A nut is wanted to clamp a drone's propeller and finish the rotor with a smooth nose. Yearly need: 6,000.

The datum is the top of a steel washer, 10 mm across, on the propeller's hub. An M5 × 0.8 right-hand stem stands 8 mm above it. The rotor turns anticlockwise seen from above, at 7,250 rpm, so the nut must be balanced about its axis.

Tightening torque is 0.5 N m, which gives about 500 N of clamp. Users have no spanner in the field, only a hardened steel pin of just under 2 mm. The nut comes off at every propeller change, outdoors. Nothing limits its height.

Balance at 7,250 rpm asks for a round part made about its own thread, so it is turned from 6061-T6 bar.

The foot is 11 mm across and covers the washer. Above a 4 mm straight skirt the outline curves in to a 3 mm tip at 18 mm height. The M5 thread is 9.5 mm deep, so the 8 mm stem never bottoms before the propeller is clamped.

A 2 mm cross hole at 14 mm height takes the pin. It lies 0.7 mm above the point of the tapping drill, so the two holes stay apart. The nose is curved there, and a drill would wander, so each mouth has a 3 mm spot face. Two equal faces also keep the nut balanced.

Pushed at one end only, the pin sees about 500 / 0.785 = 640 MPa, which is why it must be hardened. Pushing both ends halves that.

The model, in build123d:

```python
"""Spinner nut."""

import math
from build123d import *

UP = (Align.CENTER, Align.CENTER, Align.MIN)
STEM_D = 5
SPINNER_D, SPINNER_H, SPINNER_SKIRT, SPINNER_TIP_D = 11, 18, 4, 3
SPINNER_TAP_H, SPINNER_DRILL_H, TOMMY_D, TOMMY_Z = 9.5, 11, 2, 14
TOMMY_SPOT_D, TOMMY_SPOT_X = 3, 2.8  # a spot face at each mouth of the tommy hole


def tan(angle):
    return math.tan(math.radians(angle))


def turned(profile):
    """A solid of revolution about z from its (radius, z) corners."""
    with BuildPart() as solid:
        with BuildSketch(Plane.XZ):
            Polygon(*profile, align=None)
        revolve(axis=Axis.Z)
    return solid.part


def tapped(d, drill_d, thread_h, drill_h):
    """A blind thread that rises from z = 0, with the drilled hole beyond it."""
    return turned([(0, 0), (d / 2, 0), (d / 2, thread_h), (drill_d / 2, thread_h), (drill_d / 2, drill_h), (0, drill_h + drill_d / 2 / tan(59))])


with BuildPart() as spinner:
    with BuildSketch(Plane.XZ):
        with BuildLine():
            Polyline((SPINNER_TIP_D / 2, SPINNER_H), (0, SPINNER_H), (0, 0), (SPINNER_D / 2, 0), (SPINNER_D / 2, SPINNER_SKIRT))
            TangentArc((SPINNER_D / 2, SPINNER_SKIRT), (SPINNER_TIP_D / 2, SPINNER_H), tangent=(0, 1))
        make_face()
    revolve(axis=Axis.Z)
    add(tapped(STEM_D, 4.2, SPINNER_TAP_H, SPINNER_DRILL_H), mode=Mode.SUBTRACT)
    with Locations((0, 0, TOMMY_Z)):
        Cylinder(TOMMY_D / 2, SPINNER_D, rotation=(0, 90, 0), mode=Mode.SUBTRACT)
        with PolarLocations(TOMMY_SPOT_X, 2):
            Cylinder(TOMMY_SPOT_D / 2, SPINNER_D, rotation=(0, 90, 0), align=UP, mode=Mode.SUBTRACT)

result = spinner.part
```
